- Covers an opening in a submersible's keel, through which a battery box is slid in and out.
- Datum: the keel's underside, at the doorway's middle.
- Doorway: 1,340 mm wide, from 36 to 750 mm up, in flat 8 mm steel plate.
- M8 threads in that plate: two rows of six, 24 and 765 mm up, 223.3 mm apart, centred.
- Keep within 700 mm of the middle and below 870 mm; other openings and bolts lie beyond.
- The battery stands 25 mm inside the plate's outer face.
- Water fills both sides. Motion causes 2 kPa across the door at most.
- Opened between dives by two people. Salt water. Two a year.

Water stands on both sides, so this is a cover and not a pressure door. It needs no gasket, hinge or stiffeners. I cut it from 4 mm S355, the keel's own kind of steel, and paint it.

The 2 kPa acts on a span of 741 mm between the screw rows. A strip 1 mm wide then sees 137 N mm, or 51 MPa, and bows by about 6.5 mm. The battery is 25 mm away, so that is harmless.

The door measures 1,372 × 773 mm. It laps the doorway by 16 mm at the sides and by about 30 above and below, where the screws are. Its corners have a 10 mm radius. Twelve 9 mm holes take M8 screws.

It weighs about 33 kg, a lift for two. Its long edges get a 0.3 mm chamfer, because hands hold them.

CAD program (FreeCAD, mm):

```python
"""Battery door."""

import FreeCAD as App
import Part
from FreeCAD import Vector

EDGE_BREAK = 0.3
CLEAR = {8: 9}
DOOR_TOP, DOOR_T, DOOR_LAP, DOOR_SCREW_OUT = 750, 4, 16, (12, 15)  # the screws stand so far under and over a doorway
KEEL_DOORS = {  # the doorway's width and sill, screws in a row
    "Battery door": (1340, 36, 6),
}


def flat_plate(half, low, high, radius, thickness, holes=()):
    """A plate with round holes (u, v, diameter)."""
    plate = Part.makeBox(thickness, 2 * half, high - low, Vector(0, -half, low))
    corners = [e for e in plate.Edges if abs(e.CenterOfMass.x - thickness / 2) < 1e-3]
    plate = plate.makeFillet(radius, corners)
    drills = [
        Part.makeCylinder(diameter / 2, thickness + 2, Vector(-1, u, v), Vector(1, 0, 0))
        for u, v, diameter in holes
    ]
    return plate.cut(drills) if drills else plate


def broken(blank, size, shortest=120):
    """The plate with its long cut edges chamfered on both faces; small round holes are only deburred."""
    return blank.makeChamfer(size, [e for e in blank.Edges if e.Length > shortest])


def door_screw_zs(door):
    return KEEL_DOORS[door][1] - DOOR_SCREW_OUT[0], DOOR_TOP + DOOR_SCREW_OUT[1]


def door_screws(door):
    width, _, count = KEEL_DOORS[door]
    return [(width * ((k + 0.5) / count - 0.5), z) for k in range(count) for z in door_screw_zs(door)]


def keel_door(door):
    half, (low, high) = KEEL_DOORS[door][0] / 2 + DOOR_LAP, door_screw_zs(door)
    holes = [(*spot, CLEAR[8]) for spot in door_screws(door)]
    return flat_plate(half, low - DOOR_LAP, high + DOOR_LAP, 10, DOOR_T, holes)


def make_battery_door():
    return broken(keel_door("Battery door"), EDGE_BREAK)


result = make_battery_door()
Part.show(result)
```
